A 26 g flapping-wing robot has its removable wing drive stacked on a square carbon tube. A nut at the nose pulls the stack toward the tail, and something fixed on the tube must stop it. Design that stop.

- Tube: 2.0 mm square, corners 0.15 mm, smooth carbon. It may not be drilled.
- The last plate of the stack is nylon and rests on the stop. Its square hole has a round countersink, 2.8 mm across at the face.
- Clamping force: about 20 N along the tube.
- The face must stand square to the tube, as it sets the angle of the wings.
- It is fitted once, from the tail end, with the tube in a jig that gives the height.
- Indoor use, 20 a year.

The stop has to grip a tube that can't be drilled, so it is a bonded collar. Resin printing suits 20 a year and gives the small square hole directly.

The hole is 2.2 mm square, which leaves 0.1 mm a side for glue. Left at that, the collar could tilt as the glue sets. Eight small ribs therefore stand in from the walls and touch the tube, squaring the collar while glue fills the space between them.

It is 4 mm long. The bond covers about 29 mm², so 20 N gives 0.7 MPa in shear. Outside it is 4.2 mm square with 1 mm corners. That reaches well past the plate's 2.8 mm countersink and leaves about 10 mm² of contact, or 2 MPa on the nylon. The hole has a 45 degree lead-in at the contact face.

The part in CadQuery (millimetres):

```python
"""Fuselage collar. The shoulder that the drive is drawn against."""

import cadquery as cq

FUSELAGE_SIDE = 2
FUSELAGE_CORNER = 0.15
CRUSH_R, CRUSH_PITCH = 0.2, 1.2  # ribs that square a printed fitting on the tube
SLIP = 0.2  # play of a bonded seat that is printed or laser-cut
LEAD_IN = 0.2
FUSELAGE_SLEEVE_D = 4.2
POST_COLLAR = 4
FUSELAGE_HOLE = FUSELAGE_SIDE + SLIP


def fuselage_hole(depth):
    """A printed seat with a lead-in at z = 0. Eight crush ribs square it on the tube, and the glue lies between them."""
    ribs = FUSELAGE_SIDE + 2 * CRUSH_R
    hole = (
        cq.Workplane("XY")
        .rect(FUSELAGE_HOLE, FUSELAGE_HOLE)
        .extrude(-depth)
        .edges("|Z")
        .fillet(FUSELAGE_CORNER)
    )
    for pitches in ((ribs, CRUSH_PITCH), (CRUSH_PITCH, ribs)):
        hole = hole.cut(
            cq.Workplane("XY").rarray(*pitches, 2, 2).circle(CRUSH_R).extrude(-depth)
        )
    lead_in = (
        cq.Workplane("XY")
        .rect(FUSELAGE_HOLE + 2 * LEAD_IN, FUSELAGE_HOLE + 2 * LEAD_IN)
        .workplane(offset=-2 * LEAD_IN)
        .rect(FUSELAGE_HOLE - 2 * LEAD_IN, FUSELAGE_HOLE - 2 * LEAD_IN)
        .loft(ruled=True)
    )
    return hole.union(lead_in)


result = (
    cq.Workplane("XY")
    .rect(FUSELAGE_SLEEVE_D, FUSELAGE_SLEEVE_D)
    .extrude(-POST_COLLAR)
    .edges("|Z")
    .fillet(1)
    .cut(fuselage_hole(POST_COLLAR))
)
```
